This is the top of a toy cat's rump. Datum: the hip shaft, with x left, y to the tail, z up.

- Lower half: meets it at z = 0 on a curve through (±32, 23), (±20, 39) and (0, 45), cut flat at x = ±33.5 and y = −38.4. It has a lip 1.3 high, 1.05 inside the edge. Its 2.3 screws come up at (±23, −22.5) and (±8.5, 36) and reach 6 mm past z = 1.3.
- Leg hubs, 22 across, turn on the x axis in both flanks.
- The waist journal turns on the y axis: 16 across from y = −39 to −33.9, then a flange 25 across, then 13.6 across from −23.4 to −21.2. It carries the spine's bending.
- The gearbox fills |x| < 16, y = −15 to 31, up to z = 19.7. Only its motor's rear end, 10 across at (0, 21.8), stands higher, with tags up to z = 21.5.
- The tail stands at (0, 28.5, 27.2) on a flat that leans 36° back. Its 10 mm stem is vertical and grips 2.0 mm, measured square to the flat. A child may pull it with 90 N.

Keep it light; we make 100,000 a year.

Half bores at the seam let this shell close on hubs and journal from above, so nothing has to be threaded in. It is an ABS moulding that opens along z, with a rebate for the lower half's lip.

Spine bending needs two bearings well apart. The front wall carries a half bore of 16.2, and a 1.2 bulkhead at y = −22.5 a half bore of 13.8, about 15 behind it. Two ribs behind the front wall take the journal's end thrust at its flange.

To save weight the wall thins from 2.0 at the seam to about 1.5 at the crown. Under the tail, the inside follows the leaning flat, so the wall there stays 2.0 and fits the tail's grip. The 10 mm hole runs vertically, in line with the mould's opening, so it needs no slide although the flat leans. Four 4.8 bosses take the closing screws.

The model, in CadQuery:

```python
"""Upper rump shell."""

import math
import cadquery as cq

WALL = 2.0
DRAFT, RIB_DRAFT = 1.0, 0.6
PLAY = 0.3
LIP = 1.3
REBATE_FROM = 0.95
PILOT = 1.8
BOSS = 4.8
PILOT_DEEP = 7.5
SPINE, FLANK = 81, 33.5
CHEST_END, RUMP_START = 42, -38.4
RUMP = ((0, -70), (20, -61), (31.5, -39), (34.3, -18), (35.3, 1), (32, 23), (20, 39), (0, 45))
RUMP_TOP = ((0, -1), 35.5, 2.3)
RUMP_THINNING = (0.25, 0.02)  # by this, for each mm of wall, the hollow is higher and fuller: the wall thins from the seam and keeps the rump light
RUMP_SCREWS = ((23, -22.5), (-23, -22.5), (8.5, 36), (-8.5, 36))
TAIL_ROOT = (28.5, 27.2)
TAIL_LEAN = 36
TAIL_STEM = 10
WAIST_JOURNAL = 16
WAIST_PLATE = (5.1, 6.7)
WAIST_PLAY = 0.2
WAIST_SPIGOT, BULKHEAD = 13.6, 1.2  # the second bearing, in a wall between the rump's front screws
WAIST_FORK = (16.6, 3, 22)
HUB_JOURNAL = 22


def both_sides(half):
    return (*half, *((-x, y) for x, y in half[-2:0:-1]))


RUMP = both_sides(RUMP)
SLOPE = math.tan(math.radians(DRAFT))
FAR = 50  # beyond any wall


def inset_points(outline, inset, count=40):
    """Evenly spaced points of the closed curve through the outline, moved inward."""
    curve = cq.Edge.makeSpline([cq.Vector(*p) for p in outline], periodic=True)
    return [curve.positionAt(k / count) + cq.Vector(0, 0, inset).cross(curve.tangentAt(k / count)) for k in range(count)]


def contour(points, z=0):
    edge = cq.Edge.makeSpline([p + cq.Vector(0, 0, z) for p in points], periodic=True, parameters=list(range(len(points) + 1)))
    return cq.Wire.assembleEdges([edge])


def shoulder_curve(fullness, count, last):
    """Width and height along a quarter of a superellipse."""
    angles = [math.radians(last * k / (count - 1)) for k in range(count)]
    return [(math.cos(a) / (r := (math.cos(a) ** fullness + math.sin(a) ** fullness) ** (1 / fullness)), math.sin(a) / r) for a in angles]


def dome(outline, crown, high, fullness, inset=0):
    """A drafted dome on the outline, up to its crown."""
    rim, crown, rise = inset_points(outline, inset), cq.Vector(*crown), high - inset
    sections = [
        contour([crown + (p - crown) * (wide * (1 - 1.5 * SLOPE * up * rise / (p - crown).Length)) for p in rim], up * rise)
        for wide, up in shoulder_curve(fullness, 15, 86)
    ]
    return cq.Workplane(obj=cq.Solid.makeLoft(sections))


def stud(at, d, tip, root, draft=DRAFT):
    """A round boss or hole: d at z = tip, growing by the draft toward z = root."""
    long = root - tip
    return cq.Solid.makeCone(d / 2, d / 2 + long * math.tan(math.radians(draft)), long, cq.Vector(*at, tip))


def rib(xs, ys, tip, root, draft=RIB_DRAFT):
    """A rib or pocket between two x and two y at z = tip, growing by the draft toward z = root."""
    (x0, x1), (y0, y1), grow = sorted(xs), sorted(ys), abs(root - tip) * math.tan(math.radians(draft))
    return (
        cq.Workplane("XY", origin=((x0 + x1) / 2, (y0 + y1) / 2, tip))
        .rect(x1 - x0, y1 - y0)
        .workplane(offset=root - tip)
        .rect(x1 - x0 + 2 * grow, y1 - y0 + 2 * grow)
        .loft()
    )


def seam_step(outline, inset, high):
    """The rebate in the shell's seam, before the shell is hollowed."""
    points = inset_points(outline, inset)
    step = cq.Solid.makeLoft([contour(points), contour(points, high)], True)
    start, end = RUMP_START + inset, FAR - inset
    limits = cq.Workplane("XY", origin=(0, (start + end) / 2, 0)).box(2 * (FLANK - inset), end - start, 2 * FAR)
    return cq.Workplane(obj=step).intersect(limits)


BULKHEAD_AT = RUMP_SCREWS[0][1]


def bulkhead():
    """Half of the wall that bears the journal's spigot."""
    (reach, _), faces = RUMP_SCREWS[0], (BULKHEAD_AT - BULKHEAD / 2, BULKHEAD_AT + BULKHEAD / 2)
    spigot = cq.Workplane("XZ").circle((WAIST_SPIGOT + WAIST_PLAY) / 2).extrude(-RUMP_START)
    return rib((-reach, reach), faces, 0, FAR).cut(spigot)


LEAN = math.radians(TAIL_LEAN)
TAIL_SEAT = cq.Plane(origin=(0, *TAIL_ROOT), xDir=(1, 0, 0), normal=(0, math.sin(LEAN), math.cos(LEAN)))


def rump_upper_body(inset=0):
    """A dome with flat flanks, a flat end at the waist and a flat seat for the tail."""
    (crown, high, fullness), (higher, fuller) = RUMP_TOP, RUMP_THINNING
    lean = FAR * SLOPE + inset
    flats = rib((lean - FLANK, FLANK - lean), (RUMP_START + lean, FAR - lean), FAR, -3, DRAFT)
    seat = cq.Workplane(TAIL_SEAT).workplane(offset=-inset).circle(FAR / 2).extrude(10 + inset)
    return dome(RUMP, crown, high + higher * inset, fullness + fuller * inset, inset).intersect(flats).cut(seat)


def thrust_ribs():
    """Behind the rump's front wall: they bear the journal's flange."""
    window, behind = WAIST_FORK[0] / 2, CHEST_END - SPINE + WAIST_PLATE[0] - PLAY
    return [rib((x * (window + 0.2), x * (window + 1.5)), (RUMP_START, behind - 0.1), 0.5, FAR, RIB_DRAFT) for x in (1, -1)]


room = rump_upper_body(WALL)
for at in RUMP_SCREWS:
    room = room.cut(stud(at, BOSS, 0, FAR, RIB_DRAFT))
for thrust_rib in thrust_ribs():
    room = room.cut(thrust_rib)
room = room.cut(bulkhead())

shell = rump_upper_body().cut(seam_step(RUMP, REBATE_FROM, LIP)).cut(room)

# hub bores
for x in (1, -1):
    bore = cq.Workplane("YZ", origin=(x * (FLANK - WALL - 1), 0, 0)).circle((HUB_JOURNAL + PLAY) / 2).extrude(x * (WALL + 4))
    shell = shell.cut(bore)

# waist bore
shell = shell.cut(
    cq.Workplane("XZ", origin=(0, RUMP_START + WALL + 1, 0)).circle((WAIST_JOURNAL + WAIST_PLAY) / 2).extrude(WALL + 4)
)

# screw pilots
for at in RUMP_SCREWS:
    shell = shell.cut(stud(at, PILOT, LIP - 0.1, LIP + PILOT_DEEP, -RIB_DRAFT))

# tail stem
shell = shell.cut(
    cq.Workplane("XY", origin=(0, TAIL_ROOT[0], TAIL_ROOT[1] - 8)).circle(TAIL_STEM / 2).extrude(FAR - TAIL_ROOT[1] + 8)
)

result = shell
```
